At 48,000 rpm this cap joins a small motor's shaft, its magnet ring and a propeller, passing on up to 12 mN·m and 1.5 N of thrust. Heights count from the magnet ring's upper end: the ring is 14 mm outside and bored 13.0 mm for the first 1.8 mm down; twelve magnets of 24° arc, between radii 5.65 and 6.23 mm, must be evenly spaced with their tops 1.0 mm down; the stator's coils, which need cooling air, reach to 0.3 mm below zero; and a 2.2 mm shim bears at zero on the axis. The 1.49 mm shaft passes through to centre the propeller, whose two M2 screws, 5 mm apart, reach 2 mm below its seat; 20,000 caps are made yearly.

True running matters most at this speed, so the cap is turned from aluminium 7075, with windows and threads machined afterwards.

The spigot is 13.02 mm across, a 0.02 mm press in the ring. The shaft bore is 1.47 mm, the same press on the shaft. The lowest 0.7 mm of the spigot is cut into a comb of twelve teeth. Magnets slide up between the teeth until they meet solid metal 1 mm down, so no spacing jig is needed.

The hub is 2.4 mm thick, which gives the propeller screws their full 2 mm, or five turns of thread. Four 2.4 mm spokes join it to the rim, and two of them lie in line with the screws to put metal behind the threads. The windows between them let air through to the coils. The top slopes down to a 0.5 mm rim, and each spoke has a shallow groove.

CAD program (build123d, mm):

```python
"""Bell cap. Zero is the shoulder that the rotor ring is pressed against."""

import math
from build123d import *

M2 = 2
MOTOR_D = 14
BEARING_BORE = 1.5
SHAFT_D = BEARING_BORE - 0.01
RING_SEAT = 13
POLES = 12
MAGNET_ARC = 24
COMB_H, COMB_PLAY = 0.7, 0.2  # teeth of the cap that space the magnets; degrees of play on each flank
CAP_H, CAP_RIM_H, CAP_HUB_D, CAP_RIM_D, SPIGOT_H, SPIGOT_BORE = 2.4, 0.5, 7.4, 13.2, 1, 12
SPOKES, SPOKE_W, FLUTE_D, FLUTE_DEPTH, WINDOW_R = 4, 2.4, 1, 0.25, 0.8
PRESS = 0.02  # interference on a diameter
PROP_PCD = 5


def polar(radius, angle):
    return radius * math.cos(math.radians(angle)), radius * math.sin(math.radians(angle))


def cap_flute():
    """The ball-milled groove along a spoke on +x."""
    hub, rim = Vector(CAP_HUB_D / 2, 0, CAP_H), Vector(CAP_RIM_D / 2, 0, CAP_RIM_H)
    way = (rim - hub).normalized()
    lift = Vector(-way.Z, 0, way.X) * (FLUTE_D / 2 - FLUTE_DEPTH)
    return hub + way * 1 + lift, rim - way * 0.7 + lift


def cap_windows():
    with BuildSketch() as sketch:
        Circle(SPIGOT_BORE / 2 - 0.05)
        Circle(CAP_HUB_D / 2 - 0.3, mode=Mode.SUBTRACT)
        for turn in (0, 90):
            Rectangle(2 * MOTOR_D, SPOKE_W, rotation=turn, mode=Mode.SUBTRACT)
        fillet(sketch.vertices(), WINDOW_R)
    return sketch.sketch


def magnet_notch():
    """The room for one magnet between two teeth of the comb."""
    with BuildSketch() as sketch:
        Polygon((0, 0), polar(MOTOR_D, -COMB_PLAY), polar(MOTOR_D, MAGNET_ARC + COMB_PLAY), align=None)
        Circle(SPIGOT_BORE / 4, mode=Mode.SUBTRACT)
    return sketch.sketch


windows, notch = cap_windows(), magnet_notch()
start, end = cap_flute()
spigot, low = (RING_SEAT + PRESS) / 2, -SPIGOT_H - COMB_H
with BuildPart() as flute:
    with BuildSketch(Plane(start, x_dir=end - start, z_dir=(0, 1, 0))):
        with Locations(((end - start).length / 2, 0)):
            SlotCenterToCenter((end - start).length, FLUTE_D)
        split(bisect_by=Plane.XZ)
    revolve(axis=Axis(start, end - start))
with BuildPart() as part:
    with BuildSketch(Plane.XZ):
        Polygon((0, 0), (SPIGOT_BORE / 2, 0), (SPIGOT_BORE / 2, low), (spigot - 0.15, low), (spigot, low + 0.15), (spigot, 0), (MOTOR_D / 2, 0),
                (MOTOR_D / 2, CAP_RIM_H - 0.15), (MOTOR_D / 2 - 0.15, CAP_RIM_H), (CAP_RIM_D / 2, CAP_RIM_H), (CAP_HUB_D / 2, CAP_H), (0, CAP_H), align=None)
    revolve(axis=Axis.Z)
    with BuildSketch(Plane.XY.offset(low)), PolarLocations(0, POLES):
        add(notch)
    extrude(amount=COMB_H, mode=Mode.SUBTRACT)
    extrude(windows, CAP_H, mode=Mode.SUBTRACT)
    with PolarLocations(0, SPOKES):
        add(flute.part, mode=Mode.SUBTRACT)
    Hole((SHAFT_D - PRESS) / 2)
    with PolarLocations(PROP_PCD / 2, 2):
        Hole(M2 / 2)

result = part.part
```
